Three of these hold a brake's fixed plate at the right distance from its magnet. They also guide the moving armature. The datum is the magnet's pole face.

- They stand on a circle of 141, in seats 3 deep below the pole face. An M5 screw runs through each and clamps the plate.
- Between pole face and plate lie an air gap of 0.3, the armature of 5.8, and a lined disc of 7.
- These pieces vary, so the gap must be adjustable in steps of 0.025 or finer, without shims.
- The armature slides along the three and leans 25 N m on them, and the plate as much again. Its slots and the seats are cut to suit.
- The disc is 130 across. When released with its splined hub still out, it may stray 1.2 from the axis at most. Once on the hub, the spline holds it within about 0.2.
- A rubber band surrounds everything, with a bore of 155.6.
- 9,000 a year.

Length is the working size: 3 + 0.3 + 5.8 + 7 = 16.1. The second end is faced after parting off, and the spacers are sorted in steps of 0.02. The fitter picks a matching set for each brake, which does the job of shims.

The outside of 10 comes from the disc. On a circle of 141 it leaves 70.5 − 5 − 65 = 0.5 to the rim. Between two of the three spacers the disc can then move 0.5 / cos 60° = 1.0 off the axis. The spacers also stay 2.3 inside the rubber band.

The bore of 5.5 clears the M5 screw. Each spacer takes 25 / (3 x 0.0705) = 118 N from the armature, about 3 mm out of its seat, and as much from the plate, 13 mm out. Together they bend it by at most some 22 MPa. Strength is no issue, so free-cutting steel is turned from bar. A 0.3 chamfer outside lets it enter the seat.

The model, in CadQuery:

```python
"""Brake spacer. z = 0 is its end on the plate, and the pole face lies at z = 13.1; the _Z constants count from the motor's mounting face."""

import cadquery as cq

FLANGE_T = 16
HOUSING_L = 134
COVER_Z = FLANGE_T + HOUSING_L
BRAKE_SEAT = 2
BODY_L = 24
POST_M = 5
SPACER_D = 10
SPACER_SEAT = (10.1, 3)
AIR_GAP = 0.3
ARMATURE_T = 5.8
PLATE_T = 4.8
DISC_T = 3
LINING_T = 2
BODY_Z = COVER_Z + BRAKE_SEAT - BODY_L
ARMATURE_Z = BODY_Z - AIR_GAP - ARMATURE_T
DISC_Z = ARMATURE_Z - LINING_T - DISC_T
PLATE_Z = DISC_Z - LINING_T - PLATE_T
SPACER_L = BODY_Z + SPACER_SEAT[1] - PLATE_Z - PLATE_T
CLEARANCE = {3: 3.4, 4: 4.5, 5: 5.5, 6: 6.6, 8: 9}

spacer = (
    cq.Workplane("XY")
    .circle(SPACER_D / 2)
    .extrude(SPACER_L)
    .edges("%CIRCLE")
    .chamfer(0.3)
    .faces(">Z")
    .workplane()
    .hole(CLEARANCE[POST_M])
)

result = spacer
```
